- First gear on a small motor in a toy car. Distances run from the motor's front face along its shaft.
- Shaft: 2.0 mm, ending at 9.5. A fine knurl, 0.04 proud, lies between 2.8 and 5.0. The motor's boss, 6.1 across, ends at 1.5.
- It drives a nylon crown gear of 25 teeth, module 0.5, whose axis crosses the shaft's at right angles at 15.75. Those teeth lie between 8.65 and 9.75, with tips 1.7 and roots 2.9 from the shaft's axis.
- Reduction: 3.125 to 1.
- The crown gear's hub begins at 12.6.
- 9,600 rpm; 1.7 N mm when stalled, plus losses.
- It must hold without glue. 40,000 a year.

Eight teeth follow from the reduction. So few would be undercut, so the profile is shifted outward by 0.4 of the module, which thickens the roots. Acetal runs quietly at this speed and pairs with the nylon crown gear. The piece is injection moulded.

The toothed part runs from 6 to 10 mm, past the crown teeth at both ends, so small errors along the shaft do no harm.

Grip is the main problem. Between bore and tooth roots there is only 0.56 mm of wall, and a knurl pressed in there could split it. A plain hub, 4.8 mm across and 3.8 long, therefore stands behind the teeth and takes the whole knurl. The bore is 1.98 mm, 0.02 tight on the shaft, with a chamfered mouth to start it. The hub ends 0.7 mm from the motor's boss.

The part in CadQuery (millimetres):

```python
"""Motor pinion: z = 0 is where the teeth begin, 6 mm from the motor's front face; z points away from the motor."""

import math
import cadquery as cq

DRAFT = 0.6  # on moulded walls, degrees
LEAD_IN = 0.3
MOTOR_SHAFT = 2
PRESSURE, THINNING, TIP_ROOM, ROOT_FILLET = 20, 0.05, 0.3, 0.3  # each mesh has 0.1 of backlash; tip room and root radius in modules
STAGES = [(8, 25), (9, 36), (17, 28), (9, 21)]  # pinion and wheel of each mesh, 48 to 1 in all
MODULES = [0.5, 0.5, 0.5, 0.75]
SHIFTS = [0.4, 0.4, 0.15, 0.35]  # on the pinions; each wheel takes the opposite
ADDENDA = [(0.95, 1), (0.95, 1.2), (1.05, 1.1), (1, 1.1)]  # long teeth stay in mesh when the load parts the gears by their play
FLARES = [(0, 0), (0, 0), (0, 0), (6, 14)]  # degrees by which the roots spread below the base circle: the last mesh bears 0.08 N m with 26 MPa
PINION_L = 4
PINION_HUB = 4.8
PINION_HUB_L = 3.8
PINION_PRESS = 0.02


def involute(angle):
    return math.tan(angle) - angle


def half_tooth(module, teeth, shift, r):
    """Half the angle that a tooth takes at radius r."""
    alpha, pitch_r = math.radians(PRESSURE), module * teeth / 2
    thick = module * (math.pi / 2 + 2 * shift * math.tan(alpha)) - THINNING
    return thick / (2 * pitch_r) + involute(alpha) - involute(math.acos(min(1, pitch_r * math.cos(alpha) / r)))


def spur(stage, length, wheel=False, facing=0):
    """Involute gear with rounded roots, up from z = 0; a tooth points to +x, or with facing=180 a gap to -x."""
    module, teeth, shift = MODULES[stage], STAGES[stage][wheel], SHIFTS[stage] * (-1 if wheel else 1)
    pitch_r = module * teeth / 2
    root, tip = pitch_r + module * (shift - ADDENDA[stage][not wheel] - TIP_ROOM), pitch_r + module * (shift + ADDENDA[stage][wheel])
    base = pitch_r * math.cos(math.radians(PRESSURE))
    start = base if base > root + module * ROOT_FILLET else root
    middle = (start + tip) / 2
    first = math.radians(facing) * (1 + 1 / teeth)

    def at(k, side, r):
        spread = max(0, start - r) * math.tan(math.radians(FLARES[stage][wheel])) / r
        a = first + 2 * math.pi * k / teeth + side * (half_tooth(module, teeth, shift, r) + spread)
        return r * math.cos(a), r * math.sin(a)

    outline = cq.Workplane("XY").moveTo(*at(0, -1, root))
    for k in range(teeth):
        if k > 0:
            outline = outline.lineTo(*at(k, -1, root))
        if start > root:
            outline = outline.lineTo(*at(k, -1, start))
        outline = (
            outline.threePointArc(at(k, -1, middle), at(k, -1, tip))
            .lineTo(*at(k, 1, tip))
            .threePointArc(at(k, 1, middle), at(k, 1, start))
        )
        if start > root:
            outline = outline.lineTo(*at(k, 1, root))

    return (
        outline.close()
        .extrude(length)
        .edges("|Z")
        .filter(lambda e: math.hypot(e.Center().x, e.Center().y) < root + 0.001)
        .fillet(module * ROOT_FILLET)
    )


# drafted hub, PINION_HUB across at its free end
hub = cq.Workplane("XY", origin=(0, 0, -PINION_HUB_L)).circle(PINION_HUB / 2).extrude(PINION_HUB_L, taper=-DRAFT)

pinion = (
    spur(0, PINION_L)
    .union(hub)
    .faces("<Z")
    .workplane(origin=(0, 0, -PINION_HUB_L))
    .hole(MOTOR_SHAFT - PINION_PRESS)
    .faces("<Z")
    .edges(cq.selectors.RadiusNthSelector(0))
    .chamfer(LEAD_IN)
)

result = pinion
```
